- One of two side walls of the hollow steering arm on a walk-behind lifter. The arm joins the steering post to the operator's control head.
- Datum: steering axis at mid-height of the hub; x toward the operator, z up.
- Hub: a block 60 mm long, 67 mm high and 50 mm wide, between the two walls. An M10 cross bolt passes at x 0, z −10.
- Control head: meets the arm's end at x 313, z 313, rising at 28°. Its 49.2 mm wide spigot takes two M6 screws a side, 13 mm inside the end and 30 mm apart.
- Keep clear of a fixed switch over the post: 40 mm round the axis, from z 74 up, through 90° of steering each way.
- Operator's force: 300 N sideways, 570 mm from the axis.
- Bare hands touch it. 120 a year.

A straight arm from hub to head would rise at 45° and run into the switch over the post. So the arm runs level to 52 mm from the steering axis, turns upright on a 107 mm radius, then leans out to the head's 28° on a 165 mm radius.

That shape would be awkward to bend in a tube this deep. As a flat profile it is one laser cut, and two plates with strips between them make a closed box. The band stays 67 mm wide throughout, matching the hub's height.

The plate is 5 mm S355. At the hub, 300 N bends the box by about 160 N·m, around 8 MPa, so stiffness and welding set the thickness. The 10.2 mm bolt hole is drilled through hub and walls together after welding. The head's screws get 6.6 mm holes. The outline is brushed for the operator's hands.

The part in CadQuery (millimetres):

```python
"""Tiller side. x and z are the brief's; y is 0 at mid-thickness, 27.5 mm to the side of the steering axis."""

import math
import cadquery as cq

SIDES = (-1, 1)
EDGE_BREAK = 0.3  # on the cut edges that a hand meets: small pieces are tumbled and large plates chamfered on the mill; it is drawn where it is handwork
CLEAR = {3: 3.4, 4: 4.5, 5: 5.5, 6: 6.6, 8: 9, 10: 11, 12: 13.5}  # ISO 273
BOLT_HOLE = 10.2  # close fit for the M10 cross bolts
TILLER_D = 67
TILLER_T = 5
TILLER_HUB_L = 60
TILLER_NECK, TILLER_R1, TILLER_RISE, TILLER_R2, TILLER_TURN, TILLER_END = 52, 107, 25, 165, 62, 75
SPIGOT_L = 26
SPIGOT_SCREWS = 30


def polar(length, degrees):
    return cq.Vector(length * math.cos(math.radians(degrees)), length * math.sin(math.radians(degrees)))


def stations(start, way, runs):
    """Place and heading at each end and middle of a line's runs: a length, or (degrees to the left, radius)."""
    found = [(cq.Vector(start), way)]
    for run in runs:
        here, way = found[-1]
        for part in (0.5, 1):
            if isinstance(run, tuple):
                side = math.copysign(90, run[0])
                found.append((here + polar(run[1], way + side) - polar(run[1], way + side + run[0] * part), way + run[0] * part))
            else:
                found.append((here + polar(run * part, way), way))
    return found


def trace(outline, rim, runs):
    for k, run in enumerate(runs):
        middle, end = rim[2 * k + 1:2 * k + 3]
        outline = outline.threePointArc(middle, end) if isinstance(run, tuple) else outline.lineTo(*end)
    return outline


def band(start, way, width, *runs):
    """An outline of even width along a centre line: here the flat wall's outline."""
    found = stations(start, way, runs)
    right, left = [
        [(here + polar(side * width / 2, way + 90)).toTuple()[:2] for here, way in found] for side in SIDES
    ]
    outline = trace(cq.Workplane("XZ").moveTo(*right[0]), right, runs)
    return trace(outline.lineTo(*left[-1]), left[::-1], runs[::-1]).close()


TILLER_RUNS = (TILLER_NECK, (90, TILLER_R1), TILLER_RISE, (-TILLER_TURN, TILLER_R2), TILLER_END)
TILLER_TIP, TILLER_WAY = stations((0, 0), 0, TILLER_RUNS)[-1]
TILLER_BOLT = (0, -10)
SPIGOT_HOLES = [(-SPIGOT_L / 2, side * SPIGOT_SCREWS / 2) for side in SIDES]
brushed = True

piece = band(
    (-TILLER_HUB_L / 2, 0), 0, TILLER_D, TILLER_NECK + TILLER_HUB_L / 2, *TILLER_RUNS[1:]
).extrude(TILLER_T / 2, both=True)
if brushed:
    # Breaks the edges round a flat plate's faces.
    piece = piece.faces("|Y").edges().chamfer(EDGE_BREAK)

spigot_points = [
    (TILLER_TIP + polar(x, TILLER_WAY) + polar(y, TILLER_WAY + 90)).toTuple()[:2] for x, y in SPIGOT_HOLES
]
drilled = (
    cq.Workplane("XZ")
    .pushPoints([TILLER_BOLT])
    .circle(BOLT_HOLE / 2)
    .extrude(TILLER_T, both=True)
)
screwed = (
    cq.Workplane("XZ")
    .pushPoints(spigot_points)
    .circle(CLEAR[6] / 2)
    .extrude(TILLER_T, both=True)
)

result = piece.cut(drilled).cut(screwed)
```
